This piece closes a server's rear slot and holds a plug-in card there. Datum: the board's top face is z = 0, its rear edge x = 0 (inward positive), its contact tips y = 0.

- Chassis: standard full-height PCI Express bracket, 120 x 18.42 x 0.86 mm. Outer face x = -1.9, flange underside y = 104.86, lower edge z = -2.43. The panel backs both long edges.
- Board: 1.57 mm thick, with 3.2 mm holes at x = 7.5, y = 9.2 and 63.6, for M3 screws from above. Nothing may reach more than 2.67 mm below its underside.
- Two ports, centred at y = 23.8 and 46.3, z = 5.03: each needs a 15.25 x 10.4 mm opening, plus room for a 5.8 mm wide latch down to z = -0.9. Sprung fingers on all four sides of each port's cage press on the opening's rim to ground it, so the rim must conduct.
- Lamps, 2.9 mm across, 10.85 mm above each port centre in y, at z = 2.5 and 7.5.

A module may be pulled outward with 90 N. Indoor air; 200,000 a year.

The standard fixes the outline and thickness, so the work lies in the openings and the board fixing. DC01 steel suits a progressive die at this volume, and nickel plating protects it and keeps the surface conductive.

Two tabs, 7.9 mm wide, fold under the board. Reliefs 1.5 mm wide beside each let it bend without tearing the face. The sheet alone would give an M3 screw 0.86 mm of thread, under two turns. An extruded collar adds 1 mm, which makes 1.86 mm and stays inside the 2.67 mm limit.

Each window extends downward in a narrower notch for the latch. That leaves a strip of only 1.53 mm below it, which I accept because the panel backs that edge. Lamp holes are 3.1 mm, 0.1 mm clear all round. Two pressed ribs, 0.6 mm high, stiffen the plain stretch above the ports.

The model, in FreeCAD:

```python
"""Bracket."""

import math

import FreeCAD as App
import Part
from FreeCAD import Vector

BOARD_T = 1.57
SCREW_X = 7.5
SCREW_YS = (9.2, 63.6)
PORT_YS = (46.3, 23.8)
CAGE_T = 0.25
CAGE_H = 8.95 + 2 * CAGE_T
STANDOFF = 0.3
CAGE_Z = STANDOFF + CAGE_H / 2
LAMP_Y = 10.85
LAMP_ZS = (2.5, 7.5)
BRACKET_T, BRACKET_R, BRACKET_W, BRACKET_L = 0.86, 0.5, 18.42, 120
FACE_X, FLANGE_Y = -1.9, 104.86  # outer face; underside of the flange
LOW_Z = -BOARD_T - BRACKET_T
HIGH_Z, MID_Z = LOW_Z + BRACKET_W, LOW_Z + BRACKET_W / 2
TOE_W, TOE_Y, TOE_ANGLE, TIP_Y = 10.2, FLANGE_Y - 112.75, 5, FLANGE_Y - BRACKET_L
KNEE_Y, TAPER = TOE_Y - 1, (BRACKET_W - TOE_W) / 2
FLANGE_L, FLANGE_W, FLANGE_SHIFT, SHIFT_Y = 11.43, 19.05, 2.54, 101.2
FLANGE_Z1 = HIGH_Z - FLANGE_SHIFT
FLANGE_Z0 = FLANGE_Z1 - FLANGE_W
SLOT_X, SLOT_W = FACE_X - 5.08, 4.42  # for the 6-32 chassis screw
KEYWAY_Z, KEYWAY_W, KEYWAY_DEPTH = 4, 3.2, 3.8
END_R, EDGE_R = 1.5, 0.5
WINDOW_W, WINDOW_H = 15.25, 10.4  # SFP bezel opening
LATCH_ROOM_W, LATCH_ROOM_Z = 6, -0.9
LAMP_HOLE = 3.1
RIB_Y, RIB_L, RIB_W, RIB_H, RIB_ZS = 75.3, 24, 1, 0.6, (MID_Z - 4.15, MID_Z + 4.15)
TAB_END, TAB_W, RELIEF_W, RELIEF_Z = 12.4, 7.9, 1.5, -1.35
THREAD_D = 3
THREAD_COLLAR_H = 1

X_AXIS = Vector(1, 0, 0)
XY = App.Rotation()
XZ = App.Rotation(X_AXIS, 90)
YZ = App.Rotation(Vector(1, 1, 1), 120)


def rounded(corners, plane):
    """A face from corners (x, y) or (x, y, radius)."""
    points = [Vector(c[0], c[1], 0) for c in corners]
    bends = []
    for i, corner in enumerate(corners):
        p = points[i]
        if len(corner) == 2:
            bends.append((p, p, p))
            continue
        r = corner[2]
        u = (points[i - 1] - p).normalize()
        v = (points[(i + 1) % len(points)] - p).normalize()
        half = u.getAngle(v) / 2
        trim = r / math.tan(half)
        middle = p + (u + v).normalize() * (r / math.sin(half) - r)
        bends.append((p + u * trim, middle, p + v * trim))
    edges = []
    for i, (start, middle, end) in enumerate(bends):
        if len(corners[i]) == 3:
            edges.append(Part.Arc(start, middle, end).toShape())
        edges.append(Part.LineSegment(end, bends[(i + 1) % len(bends)][0]).toShape())
    face = Part.Face(Part.Wire(edges))
    face.Placement = App.Placement(Vector(0, 0, 0), plane)
    return face


def bracket_edges():
    """The face's lower and upper edge as corners (y, z, radius), from the toe to the flange."""
    step = LOW_Z - FLANGE_Z0
    low = [(TIP_Y, MID_Z - TOE_W / 2, END_R), (TOE_Y, MID_Z - TOE_W / 2, EDGE_R), (TOE_Y + TAPER, LOW_Z, EDGE_R),
           (SHIFT_Y - step, LOW_Z, EDGE_R), (SHIFT_Y, FLANGE_Z0, EDGE_R)]
    high = [(TIP_Y, MID_Z + TOE_W / 2, END_R), (TOE_Y, MID_Z + TOE_W / 2, EDGE_R), (TOE_Y + TAPER, HIGH_Z, EDGE_R),
            (SHIFT_Y - FLANGE_SHIFT, HIGH_Z, EDGE_R), (SHIFT_Y, FLANGE_Z1, EDGE_R)]
    return low, high


def flange_end():
    """The flange's free edge as corners (x, z, radius), with its keyway."""
    x, z0, z1 = FACE_X - FLANGE_L, KEYWAY_Z - KEYWAY_W / 2, KEYWAY_Z + KEYWAY_W / 2
    return [(x, FLANGE_Z0, END_R), (x, z0, EDGE_R), (x + KEYWAY_DEPTH, z0, EDGE_R),
            (x + KEYWAY_DEPTH, z1, EDGE_R), (x, z1, EDGE_R), (x, FLANGE_Z1, END_R)]


def window(y):
    """A port's opening as corners (y, z, radius), with room for the latch tongue below."""
    z0, z1 = CAGE_Z - WINDOW_H / 2, CAGE_Z + WINDOW_H / 2
    half = [(LATCH_ROOM_W / 2, LATCH_ROOM_Z), (LATCH_ROOM_W / 2 + 1, z0), (WINDOW_W / 2, z0), (WINDOW_W / 2, z1)]
    return [(y + a, z, EDGE_R) for a, z in half] + [(y - a, z, EDGE_R) for a, z in half[::-1]]


top = FLANGE_Y + BRACKET_T
inner_x, end_x = FACE_X + BRACKET_T, FACE_X - FLANGE_L
low, high = bracket_edges()
across = Vector(end_x, 0, 0)

# Toe, face and flange
tilt = math.radians(TOE_ANGLE)
toe_l = KNEE_Y - TIP_Y + 1
toe_dx, toe_dy = toe_l * math.sin(tilt), toe_l * math.cos(tilt)
miter = BRACKET_T / 2 * math.tan(tilt / 2)
section = rounded([
    (FACE_X - toe_dx, KNEE_Y + miter - toe_dy),
    (inner_x - toe_dx, KNEE_Y - miter - toe_dy),
    (inner_x, KNEE_Y - miter, BRACKET_R + BRACKET_T),
    (inner_x, top, BRACKET_R + BRACKET_T),
    (end_x, top),
    (end_x, FLANGE_Y),
    (FACE_X, FLANGE_Y, BRACKET_R),
    (FACE_X, KNEE_Y + miter, BRACKET_R),
], XY)
bracket = section.translated(Vector(0, 0, FLANGE_Z0)).extrude(Vector(0, 0, HIGH_Z - FLANGE_Z0))

outline = rounded(low + [(top, FLANGE_Z0), (top, FLANGE_Z1)] + high[::-1], YZ)
bracket = bracket.common(outline.extrude(across))
for y in PORT_YS:
    bracket = bracket.cut(rounded(window(y), YZ).extrude(across))
    for z in LAMP_ZS:
        bracket = bracket.cut(Part.makeCylinder(LAMP_HOLE / 2, -end_x, Vector(end_x, y + LAMP_Y, z), X_AXIS))

# Room for the tabs' bends, with a round relief on each side
bend_z = LOW_Z + BRACKET_T + BRACKET_R
a, b = TAB_W / 2, TAB_W / 2 + RELIEF_W
for y in SCREW_YS:
    room = Part.Wire([
        Part.makePolygon([
            Vector(0, y - a, RELIEF_Z),
            Vector(0, y - a, bend_z),
            Vector(0, y + a, bend_z),
            Vector(0, y + a, RELIEF_Z),
        ]),
        Part.Arc(
            Vector(0, y + a, RELIEF_Z),
            Vector(0, y + (a + b) / 2, RELIEF_Z + RELIEF_W / 2),
            Vector(0, y + b, RELIEF_Z),
        ).toShape(),
        Part.makePolygon([
            Vector(0, y + b, RELIEF_Z),
            Vector(0, y + b, LOW_Z - 1),
            Vector(0, y - b, LOW_Z - 1),
            Vector(0, y - b, RELIEF_Z),
        ]),
        Part.Arc(
            Vector(0, y - b, RELIEF_Z),
            Vector(0, y - (a + b) / 2, RELIEF_Z + RELIEF_W / 2),
            Vector(0, y - a, RELIEF_Z),
        ).toShape(),
    ])
    bracket = bracket.cut(Part.Face(room).extrude(across))

flange = rounded([(0, HIGH_Z), (0, FLANGE_Z0)] + flange_end() + [(FACE_X - 1, FLANGE_Z1), (FACE_X - 1, HIGH_Z)], XZ)
bracket = bracket.common(flange.translated(Vector(0, TIP_Y - 1, 0)).extrude(Vector(0, top - TIP_Y + 2, 0)))

slot_y, slot_r = FLANGE_Y - 1, SLOT_W / 2
slot = Part.Wire([
    Part.makePolygon([
        Vector(SLOT_X - slot_r, slot_y, LOW_Z),
        Vector(SLOT_X - slot_r, slot_y, FLANGE_Z0 - 1),
        Vector(SLOT_X + slot_r, slot_y, FLANGE_Z0 - 1),
        Vector(SLOT_X + slot_r, slot_y, LOW_Z),
    ]),
    Part.Arc(
        Vector(SLOT_X + slot_r, slot_y, LOW_Z),
        Vector(SLOT_X, slot_y, LOW_Z + slot_r),
        Vector(SLOT_X - slot_r, slot_y, LOW_Z),
    ).toShape(),
])
bracket = bracket.cut(Part.Face(slot).extrude(Vector(0, BRACKET_T + 2, 0)))

# Two ribs, pressed inward
rib_y = RIB_Y - (RIB_L - RIB_W) / 2
crest, foot = RIB_W / 2, RIB_W / 2 + RIB_H
rib_middle = Part.Face(Part.makePolygon([
    Vector(0, rib_y, -foot),
    Vector(RIB_H, rib_y, -crest),
    Vector(RIB_H, rib_y, crest),
    Vector(0, rib_y, foot),
    Vector(0, rib_y, -foot),
])).extrude(Vector(0, RIB_L - RIB_W, 0))
rib_end = Part.Face(Part.makePolygon([
    Vector(0, rib_y, 0),
    Vector(RIB_H, rib_y, 0),
    Vector(RIB_H, rib_y, crest),
    Vector(0, rib_y, foot),
    Vector(0, rib_y, 0),
])).revolve(Vector(0, rib_y, 0), X_AXIS, 180)
rib = rib_middle.multiFuse([rib_end, rib_end.rotated(Vector(0, RIB_Y, 0), X_AXIS, 180)]).removeSplitter()
for z in RIB_ZS:
    bracket = bracket.fuse(rib.translated(Vector(inner_x, 0, z)))
    bracket = bracket.cut(rib.translated(Vector(FACE_X, 0, z)))

# Tabs under the board, with tapped collars
tab = rounded([
    (FACE_X, 0),
    (FACE_X, LOW_Z, BRACKET_R + BRACKET_T),
    (TAB_END, LOW_Z),
    (TAB_END, LOW_Z + BRACKET_T),
    (inner_x, LOW_Z + BRACKET_T, BRACKET_R),
    (inner_x, 0),
], XZ).translated(Vector(0, -TAB_W / 2, 0)).extrude(Vector(0, TAB_W, 0))
tab_corners = [
    e for e in tab.Edges
    if e.BoundBox.XMin > TAB_END - 0.01 and e.BoundBox.ZLength > BRACKET_T / 2
]
tab = tab.makeFillet(END_R, tab_corners)
for y in SCREW_YS:
    bracket = bracket.fuse(tab.translated(Vector(0, y, 0)))

for y in SCREW_YS:
    screw = Vector(SCREW_X, y, LOW_Z - THREAD_COLLAR_H)
    bracket = bracket.fuse(Part.makeCylinder((THREAD_D + BRACKET_T) / 2, THREAD_COLLAR_H, screw))
    bracket = bracket.cut(Part.makeCylinder(THREAD_D / 2, THREAD_COLLAR_H + BRACKET_T + 1, screw))

result = bracket.removeSplitter()
Part.show(result)
```
